- Guides two 4 mm sensor leads along the inside of a fork, from the carriage to the tip.
- Datum: the fork's heel and middle; x toward the tip, heights from the floor.
- The leads come down behind a 30 mm carriage plate (x -30 to 0) and turn into a notch in it.
- A steel bar lies along the fork's inner wall, 73 to 88 from the middle, with its top at 65. The fork's roof is at 84.
- A fixed leg, 64 from the middle, passes each time the fork comes down.
- At x 910 a cross bar begins. The leads must spread toward its holes before it.
- Grit and splinters from pallets.
- One per fork, 400 a year.

A loose lead beside the leg would sooner or later be pinched. A closed tube keeps both leads in line and grit off them.

The space over the bar is 15 wide and 19 high. Tube of 12 x 1.5 mm fits it, stays flush with the bar's face and keeps the full 9 mm to the leg. Its 9 mm bore takes the two 4 mm leads side by side.

The tube is 877 mm long. It starts at x -15, halfway through the plate's notch, so the leads finish their bend before they enter. It ends at x 862, which leaves 48 mm for them to spread before the cross bar.

S235 tube is sawn to length and tacked to the bar. It carries no load. Plain sawn mouths would keep a sharp edge, which would cut into the leads as they are pulled through and as the truck shakes. So the bore has a 0.5 mm chamfer at each end; that leaves 1 mm of the wall there.

CAD program (FreeCAD, mm):

```python
"""Fork duct.

Drawn about its own axis: z = 0 is the mouth at the brief's x -15, and z runs toward the tip.
In the fork, the axis lies 79 from the middle and 71 above the floor.
HEEL_X, BACK_X, DUCT_X and DUCT_END count from the truck's nose, where the heel is at 503.
"""

import FreeCAD as App
import Part
from FreeCAD import Vector

LENGTH = 1653
FORK_L = 1150
HEEL_X = LENGTH - FORK_L
CARRIAGE_T = 30
BACK_X = HEEL_X - CARRIAGE_T
DUCT = (12, 1.5)
DUCT_END = 1365
DUCT_X = BACK_X + 15  # its mouth lies in the plate's notch, past the leads' bend
EDGE = 0.5  # chamfer at both mouths of the bore, so they don't cut the leads

d, wall = DUCT
r, length = d / 2 - wall, DUCT_END - DUCT_X  # the bore's radius; the tube's length

tube = Part.makeCylinder(d / 2, length).cut(Part.makeCylinder(r, length))
mouths = [e for e in tube.Edges if isinstance(e.Curve, Part.Circle) and abs(e.Curve.Radius - r) < 1e-6]

result = tube.makeChamfer(EDGE, mouths)
Part.show(result)
```
